Flood coolant and chips pour off the 310 mm platter of a rotary table, which turns endlessly above a cradle's deck, and this part holds the shaft seal that keeps them from the spindle bearing below. Measured from the deck on the platter's axis, it is centred by a pilot 234 mm across and 4 mm high and held by six M6 threads on a 280 mm circle; the seal, 220 by 250 by 15 mm, runs on the platter's hub, and the underside of the platter's rim lies 28 mm up. The deck measures only 334 mm from front to rear, an oil filler plug limits the radius to 177 mm, the seal is the only thing carried, and one ring a table makes 50 a year.

The seal should sit above any coolant that stands on the deck, and whatever runs off the platter should be led outward. Everything that matters here is round, so the ring is turned, from C45; seal seat and pilot bore are cut in one chucking.

It is 27 mm high, which leaves 1 mm under the platter, and the seal lies in its top, the highest place. From there the top falls by 1 mm to a radius of 154 mm. The platter's rim reaches 155 mm, so its drips land on the steep flank that follows. That flank runs out to 170 mm, 3 mm past the deck's front and rear edges, and is cut back underneath. The underside rises 2 mm inward, from 9 mm above the deck at the lip to 11 mm at a radius of 164 mm, which makes the lip a drip edge. With that inner corner at 5 mm the underside would fall inward by 4 mm, and slow coolant would cling to it and run back to the ring's foot.

A recess of 2.7 by 1.5 mm round the pilot squeezes a 2 mm O-ring against the deck. The screw heads are sunk 12 mm, well clear of the turning platter.

The part in CadQuery (millimetres):

```python
"""Skirt ring. Carries the platter's seal at its highest place. Its top falls outward from there, and the platter's rim overhangs that top by 1 mm."""

import cadquery as cq

HALF_W = 167  # half the deck's width from front to rear
BREAK = 0.5
PLATTER_D = 310
SKIRT_R, SKIRT_H = 170, 27
SKIRT_FALL, SKIRT_SCREW_R, SKIRT_GRIP, SKIRT_PILOT = 1, 140, 15, (234, 4)
PLATTER_SEAL = (220, 250, 15)
THIN_W = 2.7
THIN_DEEP = 1.5
CLEAR = {3: 3.4, 4: 4.5, 5: 5.5, 6: 6.6, 8: 9, 10: 11, 12: 13.5, 16: 17.5}
CAP_HEAD = {3: (5.5, 2.5), 4: (7, 3), 5: (8.5, 4), 6: (10, 5), 8: (13, 6), 10: (16, 8), 12: (18, 10), 16: (24, 14)}

edge, seat, shelf, bore = PLATTER_D / 2 - 1, PLATTER_SEAL[1] / 2, SKIRT_H - PLATTER_SEAL[2], SKIRT_PILOT[0] / 2

# A profile of (radius, z), revolved about z
skirt = (
    cq.Workplane("XZ")
    .polyline([
        (bore + THIN_W, 0),
        (HALF_W - 3 - BREAK, 0),
        (HALF_W - 3, BREAK),
        (HALF_W - 3, 11),  # higher than the lip, so that coolant drips off there
        (SKIRT_R, 9),
        (SKIRT_R, 13),
        (edge, SKIRT_H - SKIRT_FALL),
        (seat + 4, SKIRT_H),
        (seat + 1, SKIRT_H),
        (seat, SKIRT_H - 1),
        (seat, shelf),
        (bore + BREAK, shelf),
        (bore, shelf - BREAK),
        (bore, THIN_DEEP),
        (bore + THIN_W, THIN_DEEP),
    ])
    .close()
    .revolve(360, (0, 0, 0), (0, 1, 0))
)

# Six counterbored M6 screw holes
skirt = (
    skirt.copyWorkplane(cq.Workplane("XY", origin=(0, 0, SKIRT_H)))
    .polarArray(SKIRT_SCREW_R, 30, 360, 6)
    .cboreHole(CLEAR[6], CAP_HEAD[6][0] + 1, SKIRT_H - SKIRT_GRIP)
)

result = skirt
```
